Three cross members carry the equipment low in the cell's frame. Each is welded between the frame's middle spine and a side beam, whose facing sides are 600 mm apart. Take the spine's face as x 0 and the member's top as z 0.

A steel pad 560 long, 40 wide and 10 thick is welded along the top, centred at x 300, and takes the equipment's screws. One member carries a 16 kg vacuum pump; the other two share a control cabinet of about 55 kg. Allow 300 N at mid-span on any of them. Indoors, painted with the frame. That makes 60 a year.

Strength hardly matters: 300 N in the middle of 600 mm gives 45 N m, and a 60 × 60 × 4 tube sees 3 MPa from it. What settles the width is the pad. The tube's corners have an 8 mm radius, so its flat top is 44 mm wide, and the 40 mm pad lies fully on it with an edge to weld along. A 50 mm tube with the same corners would leave only 34 mm.

It is S235 hollow section, sawn square to 600 mm. The pad holds all the threads, so the tie itself needs only a 6 mm vent hole in its underside, 100 mm from the spine. Without it, hot air shut in by the end welds would blow through the last seam. The hole goes through the 4 mm lower wall only, on the middle of its width.

The part in build123d (millimetres):

```python
"""Floor tie, drawn along z: the spine's face is at z = 0, the tube's middle line at x = y = 0, and its top at y = 30."""

from build123d import *

X = Vector(1, 0, 0)
Y = Vector(0, 1, 0)
Z = Vector(0, 0, 1)
CUT = Mode.SUBTRACT


def mid(size):
    return -size / 2, size / 2


WIDTH = 1420
MAIN_TUBE = (80, 160, 6)
LIGHT_TUBE = (60, 60, 4)
TUBE_W, TUBE_H, TUBE_WALL = MAIN_TUBE
LIGHT, LIGHT_WALL = LIGHT_TUBE[1:]
IN_X = WIDTH / 2 - TUBE_W


def at(origin=(0, 0, 0), z=Z, x=None):
    """A place with its z axis along z; on an upright face its y axis points up."""
    return Location(Plane(origin, x_dir=x or (X if abs(z.Z) > 0.999 else Z.cross(z)), z_dir=z))


def outline(*points):
    """A sketch through corners (x, y) or (x, y, radius)."""
    with BuildSketch() as sketch:
        Polygon(*[p[:2] for p in points], align=None)
        for x, y, radius in (p for p in points if len(p) == 3):
            fillet(sketch.vertices().sort_by_distance((x, y, 0))[0], radius)
    return sketch.sketch


def prism(points, z, mode=Mode.ADD):
    """An outline extruded from z[0] to z[1]."""
    extrude(Pos(0, 0, z[0]) * outline(*points), amount=z[1] - z[0], dir=Z, mode=mode)


def block(x, y, z, r=0, mode=Mode.ADD):
    """A rectangle between two x and two y, with corner radius r, extruded between two z."""
    prism([(x[i], y[j], r) if r else (x[i], y[j]) for i, j in ((0, 0), (1, 0), (1, 1), (0, 1))], z, mode)


def disc(d, span, centre=(0, 0, 0), axis=Z, mode=Mode.ADD):
    """A cylinder on an axis through centre, between two distances along it."""
    with Locations(at(Vector(centre) + axis * span[0], axis)):
        Cylinder(d / 2, span[1] - span[0], align=(Align.CENTER, Align.CENTER, Align.MIN), mode=mode)


def tube(size, length):
    """EN 10219 hollow section: width, height, wall."""
    w, h, wall = size
    block(mid(w), mid(h), (0, length), 2 * wall)
    block(mid(w - 2 * wall), mid(h - 2 * wall), (0, length), wall, CUT)


with BuildPart() as tie:
    tube(LIGHT_TUBE, IN_X - LIGHT / 2)
    disc(6, (0, LIGHT_WALL), (0, -LIGHT / 2, 100), Y, CUT)  # vent hole in the underside, for the end welds

result = tie.part
```
